Close the upper end of a hydraulic damper for a prosthetic knee and guide its 10 mm chromed rod, which measures 9.96 mm over the chrome. Depths count from the barrel's mouth, which is 32 mm across: M28 × 1 thread for 7 mm, then from 10 mm down a bore of 26 mm. An oil port 2.9 mm wide opens 16 mm down and must stay free. On the mouth's level, the edge of a reservoir plug lies 15.5 mm from the axis and must stay uncovered. With the knee fully bent, the foot of the rod's eye comes down to 2.1 mm above the mouth. Oil reaches 150 bar; outside there is rain and grit. Stock seals to be used are a rod seal 10 × 14 × 3.2 mm, a press-in wiper 10 × 14 × 3 mm and an O-ring 22.5 × 2 mm. The clinics rebuild dampers, so it must come out again. 200 a year.

At 150 bar the oil pushes on 452 mm² with 6.8 kN. The M28 thread has 3.3 mm of full length, a cylinder of 280 mm²; if half of that is metal, the shear is about 49 MPa. Phosphor bronze carries it, and is also the rod's bearing, so no bush is needed.

The cap reaches 14 mm down, which leaves the port open. Its pilot is 25.96 mm in the 26 mm bore and holds the O-ring in a groove 2.7 mm wide. The rod runs with 0.04 mm of play in 7.2 mm of plain bore, then the seal's groove, then the wiper at the top.

A flange of 30.5 mm, 1.5 mm thick, covers the thread's mouth and stands proud, so water runs off. It stops 0.25 mm short of the reservoir plug, and its top stays 0.6 mm below the rod's eye. Two 3 mm holes take a pin spanner. Pilot, thread, rod bore and grooves are turned in one chucking, which keeps the rod true to the barrel.

The model, in CadQuery:

```python
"""End cap. z counts up from the axis that the damper swings on: the barrel's mouth is at z = 87, and the oil is below the cap."""

import math
import cadquery as cq

M28_FINE = (28, 1)
LEAD = 0.5
ROD_D = 10
RUN = 0.04
OIL_TOP = 73
BARREL_TOP = 87
ROD_SEAL_IN = 3.5
WIPER_D = 14
WIPER_H = 3
END_CAP_D = 26
END_CAP_SEAL_Z = 75.3
END_CAP_STUD_L = 5.5
END_CAP_FLANGE_D = 30.5
END_CAP_TOP = 88.5
CAP_SPANNER = (20, 3, 3)
GLAND = (2.7, 1.7)
ROD_GLAND_D = 14
ROD_GLAND_W = 3.6


def stud(thread, shoulder, tip, pitches=2):
    """Outline of a threaded end from its shoulder to its tip: a relief of so many pitches, thread and chamfer."""
    r, pitch, way = thread[0] / 2, thread[1], math.copysign(1, tip - shoulder)
    depth, relief = 0.7 * pitch, shoulder + way * pitches * pitch
    return [(r - depth, shoulder), (r - depth, relief), (r, relief), (r, tip - way * depth), (r - depth, tip)]


def gland(r, root, z, width=GLAND[0]):
    """Outline of a groove about z, going up."""
    return [(r, z - width / 2), (root, z - width / 2), (root, z + width / 2), (r, z + width / 2)]


def cap_rim(d, low, seal):
    """Outline of the rim of a cap in a bore of d, going up as far as its O-ring groove."""
    r = (d - RUN) / 2
    return [(r - 0.1, low), (r, low + 0.1), *gland(r, d / 2 - GLAND[1], seal)]


WIPER_Z = END_CAP_TOP - WIPER_H
ROD_SEAL_Z = WIPER_Z - ROD_SEAL_IN

# Its flange covers the barrel's mouth and stands proud, so that water runs off; thread sealant keeps it from the bare thread.
bore, wiper, flange, end = ROD_D / 2, WIPER_D / 2, END_CAP_FLANGE_D / 2, BARREL_TOP - END_CAP_STUD_L
outline = [
    (bore, OIL_TOP),
    *cap_rim(END_CAP_D, OIL_TOP, END_CAP_SEAL_Z),
    ((END_CAP_D - RUN) / 2, end),
    *reversed(stud(M28_FINE, BARREL_TOP, end, 1.5)),
    (flange, BARREL_TOP),
    (flange, END_CAP_TOP - LEAD),
    (flange - LEAD, END_CAP_TOP),
    (wiper, END_CAP_TOP),
    (wiper, WIPER_Z),
    (bore, WIPER_Z),
    *reversed(gland(bore, ROD_GLAND_D / 2, ROD_SEAL_Z, ROD_GLAND_W)),
]
cap = cq.Workplane("XZ").polyline(outline).close().revolve(360, (0, 0, 0), (0, 1, 0))

distance, d, depth = CAP_SPANNER
spanner_holes = (
    cq.Workplane("XY", origin=(0, 0, END_CAP_TOP))
    .pushPoints([(distance / 2, 0), (-distance / 2, 0)])
    .circle(d / 2)
    .extrude(-depth)
)

result = cap.cut(spanner_holes)
```
